A rover's camera looks out through this plate, which players shoot at with 6 mm pellets. It also carries the camera, so that both come out together.

Datum: middle of the box's front face, y up, z outward.
- The box's mouth is 44 x 31 mm with 5 mm corner radii; M2 threads at (±24.5, ±14).
- The front face is 64 x 44 mm, with edges rounded to 3 mm.
- Window: a clear disc, 22 mm across and 2 mm thick.
- Camera: 22 mm square, held by M2 threads in its two sides, 26 mm apart and 17 mm behind its lens front. The lens sees 120° and should come within 2 mm of the mouth's plane. Its tilt is set at assembly.
- Rain. 100 a year.

Pellets come from the front, so the window goes in from the front too: it lies on a shoulder 1.5 mm wide, and a hit presses it home instead of pushing it out. The recess leaves it 0.2 mm of play a side and doesn't hold it by itself, so I glue it in: an unbroken bead of alkoxy silicone on the shoulder keeps it from falling out forward and the rain from running in past it. The bead cures for a day before the camera goes in behind it.

The plate is 57 x 37 x 3 mm, with a 3 mm pilot behind it that centres it in the mouth with 0.2 mm a side. I print it solid in PETG, face down, so that pilot and ears grow upward; a little support carries the window's shoulder.

Two ears, 2.5 mm thick, hold the camera by its sides, 18 mm behind the mouth's plane. It tilts about those screws until they are tight. The lens axis is 3.5 mm above the middle, so the camera's top, at 14.5 mm, still passes the mouth. With the camera level, the view should be just clear, to be tested at its final tilt: a 120° cone starting 3 mm behind the mouth's plane is 10.4 mm in radius at the front face, where the recess has 11.2 mm.

The model, in CadQuery:

```python
"""Faceplate."""

import cadquery as cq

WALL, THIN_WALL = 3, 2.5
PLAY = 0.2  # a side, between printed pieces
LEAD_IN = 0.4
MOUTH_W = 44
MOUTH_H = 31
MOUTH_R = 5
PLATE_W, PLATE_H, PLATE_R = 57, 37, 4
PLATE_SCREWS = [(x, y) for x in (-24.5, 24.5) for y in (-14, 14)]
LENS_Y = 3.5
LENS_HOLE = 19
WINDOW_D = 22
CAMERA_W, CAMERA_PIVOT, EAR_W = 26, 18, 10
M2_CLEAR = 2.4
M2_HEAD_HOLE = 4.4
M2_HEAD_H = 1.6


def box_plate():
    """The plate on a box's mouth, with a pilot behind it."""
    pilot = (
        cq.Workplane("XY")
        .rect(MOUTH_W - 2 * PLAY, MOUTH_H - 2 * PLAY)
        .extrude(-WALL)
        .edges("|Z")
        .fillet(MOUTH_R - PLAY)
        .faces("<Z")
        .edges()
        .chamfer(LEAD_IN)
    )
    return (
        cq.Workplane("XY")
        .rect(PLATE_W, PLATE_H)
        .extrude(WALL)
        .edges("|Z")
        .fillet(PLATE_R)
        .faces(">Z")
        .edges()
        .chamfer(0.8)
        .union(pilot)
        .faces(">Z")
        .workplane(origin=(0, 0, WALL))
        .pushPoints(PLATE_SCREWS)
        .cboreHole(M2_CLEAR, M2_HEAD_HOLE, M2_HEAD_H, WALL)
    )


plate = (
    box_plate()
    .faces(">Z")
    .workplane(origin=(0, LENS_Y, WALL))  # the window is glued in from the front, so that a pellet drives it onto its shoulder
    .cboreHole(LENS_HOLE, WINDOW_D + 2 * PLAY, WALL)
)
# two ears hold the camera by its side screws
for way in (-1, 1):
    ear = (
        cq.Workplane("YZ", origin=(way * CAMERA_W / 2, 0, 0))
        .moveTo(LENS_Y - EAR_W / 2, -WALL)
        .lineTo(LENS_Y - EAR_W / 2, -CAMERA_PIVOT)
        .threePointArc(
            (LENS_Y, -CAMERA_PIVOT - EAR_W / 2),
            (LENS_Y + EAR_W / 2, -CAMERA_PIVOT),
        )
        .lineTo(LENS_Y + EAR_W / 2, -WALL)
        .close()
        .moveTo(LENS_Y, -CAMERA_PIVOT)
        .circle(M2_CLEAR / 2)
        .extrude(way * THIN_WALL)
    )
    plate = plate.union(ear)

result = plate
```
